We need a carrier for the idler pulley at the free end of a toothed-belt axis. It also tensions the belt.

Measure from the idler's axis at mid-width of the belt. The idler is 23 across its flanges and turns on a hub 18.4 long with a 5 mm bore, carried on a 24 mm long dowel. A fixed wall stands 22 to 24 behind the axis, away from the belt. An M4 screw passes through it on the belt's centre line and is locked by a 2 mm nut on the near side. The axis bed lies 8.5 to 12.5 below the datum. It has a slot 14.2 wide, running from 28 behind the axis to 9 ahead, that can guide the part. The top must stay within 13 of the datum, since a carriage passes above.

The two strands pull 70 N at rest, and 470 N if the motor stalls against a stop. Quantity: 1,200 a year.

A fork with two legs supports the dowel at both ends, so the belt cannot tilt the idler. It is milled from 6061, 14 wide and 24.5 high. The 18.5 gap leaves the hub 0.1 of play, and each leg is 3 thick.

The lower leg reaches 12.25 down into the bed's slot, with 0.2 of play in width. That keeps the fork from turning as the screw draws it back. The dowel is pressed into a reamed 4.98 hole.

The base is 6 thick and threaded M4 right through. It clears the idler's flanges by 0.5. Its back is 18 from the axis, which leaves at least 4 to the wall. The lock nut takes 2 of that, so at least 2 remains for tensioning.

The base is the weakest section. At stall, 470 N × 21.5 / 4 over (14 − 4) × 6² / 6 gives 42 MPa, well under the alloy's yield. The front corners are rounded to 6.5.

The part in OpenSCAD (millimetres):

```openscad
// Idler fork.

$fn = 96;

PRESS = -0.02;
PIN_D = 5;
FORK_W = 14;
FORK_H = 24.5;
FORK_GAP = 18.5;
FORK_BACK = 18;
FORK_BASE = 6;
TAP_D = 4;
BACK_R = 1;
FRONT_R = 6.5;
eps = 0.01;

module fork_outline() {
    hull()
        for (side = [-1, 1]) {
            translate([-FORK_BACK + BACK_R, side * (FORK_W / 2 - BACK_R)])
                circle(r = BACK_R);
            translate([FORK_W / 2 - FRONT_R, side * (FORK_W / 2 - FRONT_R)])
                circle(r = FRONT_R);
        }
}

module fork() {
    difference() {
        linear_extrude(height = FORK_H, center = true)
            fork_outline();

        // gap between the arms
        translate([FORK_BASE - FORK_BACK, -FORK_W, -FORK_GAP / 2])
            cube([FORK_W + FORK_BACK - FORK_BASE, 2 * FORK_W, FORK_GAP]);

        // pin, pressed into both arms
        cylinder(d = PIN_D + PRESS, h = FORK_H + 2 * eps, center = true);

        // tapped hole through the base
        translate([-FORK_BACK - eps, 0, 0])
            rotate([0, 90, 0])
                cylinder(d = TAP_D, h = FORK_BASE + 2 * eps);
    }
}

fork();
```
